Turning outer ring of a brushless motor; it holds the magnets and closes their magnetic path. Heights in mm from the motor's mounting face.
- Fourteen magnets sit inside it, backs on a 36.55 circle, from 8 to 20. Each is 6 wide and 1.4 thick, of 1.4 T remanence, across a 0.4 air gap from the stator.
- The aluminium cap enters from above with a 36.55 spigot, down to 18. Its last 2 mm are teeth that stand between the magnets. Its 40 mm rim rests on this ring at 22.5.
- The stator's coils reach down to 5.8.
- A fixed wall stands 21.5 from the axis on one side.
- 9,000 rpm, outdoors; 1,200 a year.

The magnets' flux sets the wall. Across the gap the field is about 1.4 × 1.4 / 1.8 = 1.1 T. Half of each 6 mm pole turns each way into the ring, so a 1.7 mm wall carries roughly 1.1 × 3 / 1.7 = 1.9 T. Mild steel is close to saturation there, so I go no thinner. Aluminium would not carry the flux at all.

The bore is 36.6, which leaves 0.025 mm a side for adhesive behind magnets and spigot. The outside is 40, flush with the cap's rim and 1.5 clear of the fixed wall.

The ring runs from 5 to 22.5. Its 3 mm below the magnets spread the flux and cover the coil ends. It is turned from tube, which wastes little steel. A 0.3 chamfer at the top of the bore leads the spigot in. Paint protects the outside and the lower end from rust. The bore and the top face are masked, because a coat of paint is thicker than the 0.025 mm left for adhesive, and the magnets should bond to bare steel. The cap's adhesive is spread over the top face too, and seals it under the rim. Once the magnets are in, a film of the adhesive seals the steel that still shows in the bore.

The part in FreeCAD (millimetres):

```python
"""Rotor ring."""

import FreeCAD as App
import Part
from FreeCAD import Vector

LEAD_IN = 0.3
STATOR_D = 33
AIR_GAP = 0.4
MAGNET_T = 1.4
BELL_D, RING_Z, RING_H = 40, 5, 17.5
RING_BORE = STATOR_D + 2 * (AIR_GAP + MAGNET_T)


def section(points):
    """The half section (radius, height) of a turned piece."""
    corners = [Vector(r, 0, z) for r, z in points]
    return Part.Face(Part.makePolygon(corners + corners[:1]))


ring = section([(RING_BORE / 2, RING_Z), (BELL_D / 2 - LEAD_IN, RING_Z), (BELL_D / 2, RING_Z + LEAD_IN), (BELL_D / 2, RING_Z + RING_H),
                (RING_BORE / 2 + LEAD_IN, RING_Z + RING_H), (RING_BORE / 2, RING_Z + RING_H - LEAD_IN)]).revolve(Vector(0, 0, 0), Vector(0, 0, 1), 360)

result = ring
Part.show(result)
```
